The motor of each toy drone rotor drives an acetal crown wheel through this small gear. The wheel has 48 teeth of module 0.3 and 20° pressure angle, between radii 6.9 and 7.9 mm from the rotor axis, and the ratio must be 5.33. Its tooth roots lie 1.85 mm below the motor's axis, and its flanks will be cut to suit this part. The motor's face stands 10 mm from the rotor axis, and its knurled 1 mm shaft projects 5 mm toward it. Peak torque is 0.95 mN·m at about 41,600 rpm. There is no lubrication service and no seal against dust. We need 1,200,000 a year, four to a craft.

The ratio fixes 48 / 5.33 = 9 teeth. At that count a standard tooth is badly undercut, so the profile is shifted by 0.35 module, which thickens its foot. The tip diameter becomes 3.5 mm and stays 0.1 mm clear of the wheel's roots. The tip land is already down to 0.09 mm, so I shift no further.

Tooth load is 0.95 / 1.35 = 0.7 N, light enough for plastic. PA6 runs quietly on acetal, and moulding suits 1.2 million a year. The teeth come from a wire-eroded core, filled from the end face so that the gear stays round.

Only 1 mm of the length meshes. The gear is 3 mm long to grip the shaft, with a 0.96 mm bore pressed on the knurl. Between bore and tooth roots 0.6 mm of wall remains to carry the press fit.

CAD program (CadQuery, mm):

```python
"""Pinion, drawn with the motor's axis as z. The end at z = 0, with the bore's lead-in, faces the motor, 1.9 from its face."""

import math
import cadquery as cq

PRESS = 0.04
MOTOR_SHAFT = 1
MODULE = 0.3
PINION_TEETH = 9
PRESSURE_ANGLE = 20
PINION_L = 3
PINION_SHIFT = 0.35


def tan(degrees):
    return math.tan(math.radians(degrees))


def polar(r, degrees):
    return r * math.cos(math.radians(degrees)), r * math.sin(math.radians(degrees))


def turned(profile):
    """A profile of (radius, height) revolved about an upright axis."""
    return cq.Workplane("XZ").polyline(profile).close().revolve(360, (0, 0, 0), (0, 1, 0))


def bore(d, mouth, end, lead):
    """A straight cored hole with a lead-in at its mouth."""
    way = math.copysign(lead, end - mouth)
    return turned([(0, mouth), (d / 2 + lead / 2, mouth), (d / 2, mouth + way), (d / 2, end), (0, end)])


def involute(angle):
    return math.tan(angle) - angle


def pinion_half_angle(r):
    """Half the angle that a pinion tooth takes up at radius r."""
    base = MODULE * PINION_TEETH / 2 * math.cos(math.radians(PRESSURE_ANGLE))
    return (math.pi / 2 + 2 * PINION_SHIFT * tan(PRESSURE_ANGLE)) / PINION_TEETH + involute(math.radians(PRESSURE_ANGLE)) - involute(math.acos(min(base / r, 1)))


pitch = MODULE * PINION_TEETH / 2
base, root, tip = pitch * math.cos(math.radians(PRESSURE_ANGLE)), pitch + MODULE * (PINION_SHIFT - 1.25), pitch + MODULE * (PINION_SHIFT + 1)

flanks = [[polar(r, way * math.degrees(pinion_half_angle(r))) for r in (base, (base + tip) / 2, tip)] for way in (1, -1)]
feet = [polar(root - 0.05, way * math.degrees(pinion_half_angle(base))) for way in (1, -1)]
tooth = (
    cq.Workplane("XY")
    .moveTo(*feet[0])
    .lineTo(*flanks[0][0])
    .threePointArc(flanks[0][1], flanks[0][2])
    .lineTo(*flanks[1][2])
    .threePointArc(flanks[1][1], flanks[1][0])
    .lineTo(*feet[1])
    .close()
    .extrude(PINION_L)
)

pinion = cq.Workplane("XY").circle(root).extrude(PINION_L)
for i in range(PINION_TEETH):
    pinion = pinion.union(tooth.rotate((0, 0, 0), (0, 0, 1), -90 + i * 360 / PINION_TEETH))
pinion = pinion.cut(bore(MOTOR_SHAFT - PRESS, 0, PINION_L, 0.2))

result = pinion
```
